A wire feeder box has to hang out behind a robot's elbow, and the only seat for it is a block further forward. Design the piece that carries the box from that block.

Datum is the block's front left corner, with distances back and to the right. The block's top is 101 long and 107 wide. M8 screws go down through it at 14 and 48 back, 17 and 61 across. The box starts 63 back and ends at 327. It stands on two feet, each 107 × 26 mm, centred 112 and 280 back, and its M6 screws come up from below at 35 and 95 across. The feeder weighs about 8 kg with its cables, centred 195 back; reckon with 3 g when the arm jerks. The wire has to enter in line, so it mustn't sag by more than 1 mm. 300 a year.

Sag sets the thickness, not strength. At 3 g the feeder weighs 235 N, and its centre is 94 mm past the end of the block. In a flat plate 107 mm wide and 6.35 thick, 22 N m gives about 31 MPa. The rear foot, with half the load 179 mm out, sinks about 0.5 mm. The last screws sit 53 mm in from the block's end, and the plate lifts a little between them and the end; that adds 0.1 mm and makes about 0.6 mm, within the 1 mm allowed. In 3 mm plate it would sink over 5 mm.

So it is one flat piece of S355, 300 × 107 × 6.35 mm with 4 mm corners. A folded channel would be lighter, but it needs a bending step that the flat piece saves.

The four 9 mm holes for the block lie in front of the box, where a key reaches them with the feeder in place. Four 6.6 mm holes take the box's screws. Laser cutting makes it complete; then it is tumbled and powder-coated.

The model, in build123d:

```python
"""Feeder rail.

The origin is on its underside, 40 back and 55 to the right of the block's front left corner; x runs back, y to the right, z up."""

from collections import namedtuple
from math import asin, atan2, cos, degrees, dist, pi, radians, sin
from build123d import *

FEEDER_Y = -55
THICK = 6.35
CLEAR = {3: 3.4, 4: 4.5, 5: 5.5, 6: 6.6, 8: 9, 10: 11, 12: 13.5}
CENTRE = (0, 0)


def polar(radius, angle, about=CENTRE):
    return about[0] + radius * cos(radians(angle)), about[1] + radius * sin(radians(angle))


def grid(us, vs):
    return [(u, v) for u in us for v in vs]


def corners(*points):
    """An outline from a counter-clockwise polygon (u, v, corner radius).

    An outline is the list of circles (u, v, r) that it wraps; r is negative at a hollow corner."""
    circles = []
    for k, (u, v, r) in enumerate(points):
        before, after = points[k - 1], points[(k + 1) % len(points)]
        heading = atan2(v - before[1], u - before[0])
        swing = (atan2(after[1] - v, after[0] - u) - heading + pi) % (2 * pi) - pi
        r = r if swing > 0 else -r
        circles.append((*polar(r / cos(swing / 2), degrees(heading + swing / 2) + 90, (u, v)), r))
    return circles


def oblong(u0, u1, v0, v1, r=0):
    return corners((u0, v0, r), (u1, v0, r), (u1, v1, r), (u0, v1, r))


def disc(diameter, at=CENTRE):
    return [(*at, diameter / 2)]


def tangents(outline):
    """The direction, in degrees, from each circle's centre to where the outline leaves it."""
    pairs = zip(outline, outline[1:] + outline[:1])
    return [degrees(atan2(b[1] - a[1], b[0] - a[0]) - asin((b[2] - a[2]) / dist(a[:2], b[:2]))) - 90 for a, b in pairs]


def profile(outline):
    """The face inside an outline: arcs joined by tangent lines."""
    if len(outline) == 1:
        return Face(Wire.make_circle(outline[0][2], Plane(outline[0][:2])))
    leave, edges = tangents(outline), []
    for k, (u, v, r) in enumerate(outline):
        nu, nv, nr = outline[(k + 1) % len(outline)]
        if r:
            swing = (leave[k] - leave[k - 1]) % 360 - (360 if r < 0 else 0)
            edges.append(Edge.make_three_point_arc(*(polar(r, leave[k - 1] + swing * t, (u, v)) for t in (0, 0.5, 1))))
        edges.append(Edge.make_line(polar(r, leave[k], (u, v)), polar(nr, leave[k], (nu, nv))))
    return Face(Wire(edges))


RISER_SCREWS = grid((-26, 8), (-38, 6))
Panel = namedtuple("Panel", "outline holes bend", defaults=[(), None])  # holes are outlines; the next panel starts at v = 0
Sheet = namedtuple("Sheet", "thickness panels radius", defaults=[0])


def holes(diameter, places):
    return [disc(diameter, at) for at in places]


FEET_X, FEET_Y = (72, 240), (-20, 40)
FEEDER_RAIL = Sheet(THICK, [Panel(oblong(-40, 260, FEEDER_Y, 52, 4), [*holes(CLEAR[8], RISER_SCREWS), *holes(CLEAR[6], grid(FEET_X, FEET_Y))])])
sheet = FEEDER_RAIL

t, frame = sheet.thickness, Location()
with BuildPart() as part:
    for panel in sheet.panels:
        with BuildSketch(Plane(frame)):
            add(profile(panel.outline))
            for hole in panel.holes:
                add(profile(hole), mode=Mode.SUBTRACT)
        extrude(amount=t)
        if panel.bend:
            v, u0, u1, angle = panel.bend
            pivot = Pos(0, v, t + sheet.radius if angle > 0 else -sheet.radius)
            section = Face(Wire.make_polygon([(u0, v, 0), (u1, v, 0), (u1, v, t), (u0, v, t)]))
            revolve(section.moved(frame), Axis((0, 0, 0), (angle, 0, 0)).located(frame * pivot), abs(angle))
            frame = frame * pivot * Rot(angle, 0, 0) * pivot.inverse() * Pos(0, v, 0)

result = part.part
```
